Datum: the pulley axis.
- Carries a belt pulley at either end of a linear axis and stands on the machine frame, 56 mm below the axis, held by M8 slot nuts.
- Two 47 x 9 mm bearings, inner faces 19 mm either side of the middle, each with a 0.5 mm shim and a DIN 472 circlip.
- Belt: 25 mm wide, leaving toward the rail 18.0 to 21.7 mm above and below the axis.
- Rail end, 33 mm from the axis: M6 threads at ±24, 39 mm down; 9 mm grooved pins at ±22, 9 mm up, 9.4 mm long, drawn in by M6 cone screws; 10 mm rods at ±27.35, level with the axis, 7 mm long.
- Either side may take a motor adapter: 47 mm spigot, four M6 on a 42 mm square.
- A side without one gets a plastic cap, whose 47.7 mm bead snaps in 6 mm behind the face.
- Payloads pass 34 mm above the axis.
- Load: 1,300 N down, 2,300 N sideways, and at least 1,600 N of belt pull (two runs at 800 N).
- 2,000 a year.

I extrude the block along the pulley axis in 6063-T6. The die then brings both foot slots and a rough bore, and the saw sets the 80 mm width. The section is 59 x 82 mm.

One straight bore of 47.02 mm takes both bearings and, at its mouth, the adapter's spigot. Boring it in one pass keeps the seats in line. It leaves 2.5 mm of wall above and on the outer side, or 1.25 mm behind the circlip grooves, so the top stays 8 mm below the payload.

Two 36 x 7 mm windows let the belt through. The lower screws run the full depth of the block from counterbored seats. Those seats are 6.4 mm deep and leave just 0.9 mm to the outer foot slot. Upper screws would cross the bearing bore, so blind 9.2 mm holes take the pins there, with tapped M6 holes from the sides for their cone screws. The rods enter 10.1 mm holes, 7.5 mm deep, with M5 set screws. The same holes 30 mm lower stay empty, as this axis has no rods there.

The part in CadQuery (millimetres):

```python
"""Pulley block."""

from math import radians, tan
import cadquery as cq

PITCH = {3: 0.5, 4: 0.7, 5: 0.8, 6: 1, 8: 1.25}
CLEARANCE = {3: 3.4, 4: 4.5, 6: 6.6, 8: 8.6}
DRILL_POINT = 140
LEAD_IN = 0.3
BLOCK_W, BLOCK_CHAMFER = 80, 2.5
BLOCK_OUT, BLOCK_IN = 26, 33  # pulley axis to the outer and to the inner face
BLOCK_TOP, BLOCK_BASE = 26, -56
BORE_D, BORE_LEAD = 47, 0.5
SEAT_D = BORE_D + 0.02  # H7: the outer rings slide in by hand, and bearing retainer keeps them from creeping
SIDE_SQUARE, SIDE_THREAD, SIDE_DRILLED = 42, 12, 15.5  # four M6 round the bore
FOOT_SLOT_Y = (-10.5, 19.5)  # T-slots for the maker's M8 slot nuts, or M10 flat square nuts DIN 562
FOOT_MOUTH, FOOT_LIP, FOOT_W, FOOT_H = 10.4, 6, 17.4, 11.5
WINDOW_W, WINDOW_H, WINDOW_Z = 36, 7, 19.5  # the belt's ways in and out
ROD_HOLE_D, ROD_HOLE_DEPTH, ROD_GRUB_IN = 10.1, 7.5, 4.5
TIE_HOLE_D, TIE_HOLE_DEPTH, TIE_GRUB_IN = 9.2, 8.8, 5.5
HEAD_SEAT_D = 11
BLOCK_SEAT_DEPTH = 6.4
CLIP_GROOVE_D, CLIP_GROOVE_W = 49.5, 1.85  # for DIN 472 47
BEAD_GROOVE_D, BEAD_GROOVE_IN = 48.2, 5.5
PROFILE_Z = -15
GROOVE_OFFSET = 15
PORT, TIE_X = 24, 22  # four M6 screw ports; the upper two stand further in, clear of the rods
PULLEY_W = 28
RIM_W = 5
BEARING_W = 9
BEARING_X = PULLEY_W / 2 + RIM_W
SHIM_T = 0.5
CLIP_X = BEARING_X + BEARING_W + SHIM_T
ROLLER_X = 48
ROLLER_TO_ROD = 20.65
ROD_X = ROLLER_X - ROLLER_TO_ROD
SIDES = (1, -1)


def point_length(d):
    return d / 2 / tan(radians(DRILL_POINT / 2))


def tap_drill(size):
    return round(size - PITCH[size] + 0.01, 1)


def flat_hole(d, depth):
    return cq.Workplane("XY").circle(d / 2).extrude(-depth)


def drilled_hole(d, depth):
    point = cq.Solid.makeCone(d / 2, 0, point_length(d), cq.Vector(0, 0, -depth), cq.Vector(0, 0, -1))
    return flat_hole(d, depth).union(cq.Workplane(obj=point))


def lead_in(d, size=LEAD_IN):
    return cq.Workplane(obj=cq.Solid.makeCone(d / 2 + size, d / 2, size, cq.Vector(0, 0, 0), cq.Vector(0, 0, -1)))


def tapped_hole(size, thread, drilled=None):
    hole = flat_hole(size, thread)
    if drilled:
        hole = hole.union(drilled_hole(tap_drill(size), drilled))
    return hole.union(lead_in(size))


def cut_holes(body, hole, points, normal):
    """Cut a hole at each point of a face, going in against its normal."""
    tools = [hole.val().moved(cq.Plane(origin=p, normal=normal).location) for p in points]
    return body.cut(cq.Workplane("XY").newObject(tools))


def side_holes():
    """The square of four screws round a pulley bore."""
    return [(a * SIDE_SQUARE / 2, b * SIDE_SQUARE / 2) for a in SIDES for b in SIDES]


def block_body():
    """The chamfered block with the T-slots in its foot."""
    c, lip, roof = BLOCK_CHAMFER, BLOCK_BASE + FOOT_LIP, BLOCK_BASE + FOOT_H
    body = (
        cq.Workplane("YZ")
        .center((BLOCK_IN - BLOCK_OUT) / 2, (BLOCK_TOP + BLOCK_BASE) / 2)
        .rect(BLOCK_IN + BLOCK_OUT, BLOCK_TOP - BLOCK_BASE)
        .extrude(BLOCK_W / 2, both=True)
        .edges("|X").chamfer(c)
    )
    mouths = (
        cq.Workplane("YZ")
        .pushPoints([(y, (BLOCK_BASE + lip) / 2) for y in FOOT_SLOT_Y])
        .rect(FOOT_MOUTH, FOOT_LIP)
        .extrude(BLOCK_W / 2, both=True)
    )
    channels = (
        cq.Workplane("YZ")
        .pushPoints([(y, (lip + roof) / 2) for y in FOOT_SLOT_Y])
        .rect(FOOT_W, roof - lip)
        .extrude(BLOCK_W / 2, both=True)
    )
    body = body.cut(mouths).cut(channels)
    body = (
        body.edges("|X")
        .filter(lambda e: e.Center().z < lip + 0.1 and -BLOCK_OUT + c + 0.1 < e.Center().y < BLOCK_IN - c - 0.1)
        .fillet(0.5)
    )
    return body.edges("|X").filter(lambda e: abs(e.Center().z - roof) < 0.01).fillet(1.5)


ROD_LEVELS = (PROFILE_Z + GROOVE_OFFSET, PROFILE_Z - GROOVE_OFFSET)
TIE_Z, BLOCK_SCREW_Z = PROFILE_Z + PORT, PROFILE_Z - PORT

part = block_body()

# Bearing bore, ring grooves and the holes of both sides
part = part.cut(cq.Workplane("YZ").circle(SEAT_D / 2).extrude(BLOCK_W / 2, both=True))
for side in SIDES:
    x, out = side * BLOCK_W / 2, (side, 0, 0)
    part = cut_holes(part, lead_in(SEAT_D, BORE_LEAD), [(x, 0, 0)], out)
    part = cut_holes(part, flat_hole(CLIP_GROOVE_D, CLIP_GROOVE_W), [(side * (CLIP_X + CLIP_GROOVE_W), 0, 0)], out)
    part = cut_holes(part, flat_hole(BEAD_GROOVE_D, CLIP_GROOVE_W), [(x - side * BEAD_GROOVE_IN, 0, 0)], out)
    part = cut_holes(part, tapped_hole(6, SIDE_THREAD, SIDE_DRILLED), [(x, y, z) for y, z in side_holes()], out)
    part = cut_holes(part, tapped_hole(5, BLOCK_W / 2 - ROD_X), [(x, BLOCK_IN - ROD_GRUB_IN, z) for z in ROD_LEVELS], out)
    part = cut_holes(part, tapped_hole(6, BLOCK_W / 2 - TIE_X - 1), [(x, BLOCK_IN - TIE_GRUB_IN, TIE_Z)], out)

# Inner face: belt windows, seats for the rods and tie pins
part = part.cut(
    cq.Workplane("XZ")
    .pushPoints([(0, WINDOW_Z), (0, -WINDOW_Z)])
    .slot2D(WINDOW_W, WINDOW_H)
    .extrude(-BLOCK_IN)
)
part = cut_holes(
    part,
    flat_hole(ROD_HOLE_D, ROD_HOLE_DEPTH).union(lead_in(ROD_HOLE_D)),
    [(side * ROD_X, BLOCK_IN, z) for side in SIDES for z in ROD_LEVELS],
    (0, 1, 0),
)
part = cut_holes(
    part,
    drilled_hole(TIE_HOLE_D, TIE_HOLE_DEPTH).union(lead_in(TIE_HOLE_D)),
    [(side * TIE_X, BLOCK_IN, TIE_Z) for side in SIDES],
    (0, 1, 0),
)

# Outer face: two cap screws
part = cut_holes(
    part,
    flat_hole(HEAD_SEAT_D, BLOCK_SEAT_DEPTH)
    .union(lead_in(HEAD_SEAT_D))
    .union(flat_hole(CLEARANCE[6], BLOCK_OUT + BLOCK_IN)),
    [(side * PORT, -BLOCK_OUT, BLOCK_SCREW_Z) for side in SIDES],
    (0, -1, 0),
)

result = part
```
